We need the lower deck of a six-arm folding multicopter's hub. Measure from the hub centre, x along one arm.

Six hinges stand on it at 60° steps, each with four M2.5 screws, 20 mm radially by 18 mm across, centred 87.5 mm out. Under the two hinges on x, the same screws hold the leg sockets. Between them stand 1.5 mm side panels, mid-plane 84.5 mm out, each with two 4 mm tabs 36 mm apart. Four M3 tray posts hang below at 70 (x) by 106 mm (y). Save for the two on x, a folded arm hangs plumb, an 18.5 mm round sleeve with its axis 116.5 mm out, and this deck must stop it.

Each hinge pushes or pulls with 340 N in the deck's plane; the tray pulls down with 66 N. The battery lead rises through the middle, and poorly insulated controllers are strapped on with 20 mm straps. Dry outdoor use, tight price, 500 a year.

Everything here is a flat pattern, so I rout it from sheet. Phenolic laminate is cheap and doesn't conduct, which suits the controllers. At 2 mm, four screws share 340 N at 85 / (2.5 x 2) = 17 MPa on the hole walls.

The outline is a hexagon 197 mm across its flats, with the corners cut square to the arms 108 mm out. There the hanging sleeve would touch a straight edge on a line, so I cut a round seat of its own radius, 0.75 mm deep, which also centres the arm.

The panel slots are 1.55 mm wide for 1.5 mm panels, so that these stand up by themselves during assembly. They are 5.4 mm long, since a cutter leaves round ends and the tabs have square corners. But laminate sold as 1.5 mm can run 0.15 mm over, and a 1.65 mm tab is 0.1 mm too thick for a 1.55 mm slot. So the panels' sheet is measured before each batch of decks is routed, and its thickest reading goes into the program as PANEL_T. The slots come out 0.05 mm wider than that, 1.7 mm for a 1.65 mm sheet. The hub's upper deck takes the same panels, so I ask its designer to draw its slots 0.05 mm over the same reading. Four curved windows between 21 and 34 mm radius let the battery lead through and save weight. Twelve 22 x 2 mm slots take the straps.

The part in CadQuery (millimetres):

```python
"""Bottom plate."""

import math
import cadquery as cq


def sin(degrees):
    return math.sin(math.radians(degrees))


def cos(degrees):
    return math.cos(math.radians(degrees))


ARMS = 6
SECTOR = 360 / ARMS
CLEAR_M25, CLEAR_M3 = 2.7, 3.2  # ISO 273 fine
ROUTER_R = 0.8  # inside corners of the plates
BOTTOM_T = 2
HUB_FLAT = 98.5
BOTTOM_TIP, BOTTOM_CORNER_R = 108, 3
HINGE_SCREW_R, HINGE_SCREW_PITCH = 87.5, (20, 18)
VANE_RADII, VANE_ANGLE = (21, 34), 45
STRAP_SLOT, STRAP_AT, STRAP_PITCH, STRAP_ANGLE, STRAP_COUNT = (22, 2), (48, 42.5), 10, 113, 3
PANEL_FLAT = 84.5
PANEL_T = 1.5  # enter the thickest reading of the panels' sheet before each batch; sold as 1.5, it can run to 1.65
TAB_PITCH = 36
TAB_SLOT = (5.4, PANEL_T + 0.05)  # snug, so that a panel stands upright; its round ends clear the corners of the tab
POST_PITCH = (70, 106)
PIVOT_R = 113.5
AXIS_OVER_PIVOT = 3
SLEEVE_D = 18.5


def grid(pitch):
    return [(i * pitch[0] / 2, j * pitch[1] / 2) for i in (-1, 1) for j in (-1, 1)]


def turned(body, angle):
    return body.rotate((0, 0, 0), (0, 0, 1), angle)


def hexagon(flat):
    """A hexagonal plate with a corner on +x, from the distance of its flats to the centre."""
    return cq.Workplane("XY").polygon(ARMS, 2 * flat / cos(SECTOR / 2)).extrude(BOTTOM_T)


def vane(radii):
    """One of the four ring sectors that make a pinwheel of windows."""
    inner, outer = radii

    def at(radius, angle):
        return (radius * cos(angle), radius * sin(angle))

    return (
        cq.Workplane("XY")
        .moveTo(*at(inner, 0))
        .lineTo(*at(outer, 0))
        .threePointArc(at(outer, VANE_ANGLE / 2), at(outer, VANE_ANGLE))
        .lineTo(*at(inner, VANE_ANGLE))
        .threePointArc(at(inner, VANE_ANGLE / 2), at(inner, 0))
        .close()
        .extrude(BOTTOM_T)
        .edges("|Z")
        .fillet(ROUTER_R)
    )


# The hexagon with its corners cut off square to the arms
plate = (
    hexagon(HUB_FLAT)
    .intersect(turned(hexagon(BOTTOM_TIP), SECTOR / 2))
    .edges("|Z")
    .fillet(BOTTOM_CORNER_R)
)

# Hinge holes, tab slots and strap slots
hinge_holes = (
    cq.Workplane("XY")
    .pushPoints([(HINGE_SCREW_R + x, y) for x, y in grid(HINGE_SCREW_PITCH)])
    .circle(CLEAR_M25 / 2)
    .extrude(BOTTOM_T)
)
tab_slots = (
    cq.Workplane("XY")
    .pushPoints([(PANEL_FLAT, -TAB_PITCH / 2), (PANEL_FLAT, TAB_PITCH / 2)])
    .slot2D(*TAB_SLOT, 90)
    .extrude(BOTTOM_T)
)
for k in range(ARMS):
    plate = plate.cut(turned(hinge_holes, k * SECTOR))
    plate = plate.cut(turned(tab_slots, (k + 0.5) * SECTOR))

for i, j in grid((2, 2)):
    strap_slots = (
        cq.Workplane("XY")
        .pushPoints([(i * (STRAP_AT[0] + k * STRAP_PITCH), j * STRAP_AT[1]) for k in range(STRAP_COUNT)])
        .slot2D(*STRAP_SLOT, i * j * STRAP_ANGLE)
        .extrude(BOTTOM_T)
    )
    plate = plate.cut(strap_slots)

window = vane(VANE_RADII)
for k in range(4):
    plate = plate.cut(turned(window, k * 90))

posts = cq.Workplane("XY").pushPoints(grid(POST_PITCH)).circle(CLEAR_M3 / 2).extrude(BOTTOM_T)
plate = plate.cut(posts)

# Seats that stop the sleeves of the folded arms
sleeves = (
    cq.Workplane("XY")
    .polarArray(PIVOT_R + AXIS_OVER_PIVOT, 0, 360, ARMS)
    .circle(SLEEVE_D / 2)
    .extrude(BOTTOM_T)
)
plate = plate.cut(sleeves)

result = plate
```
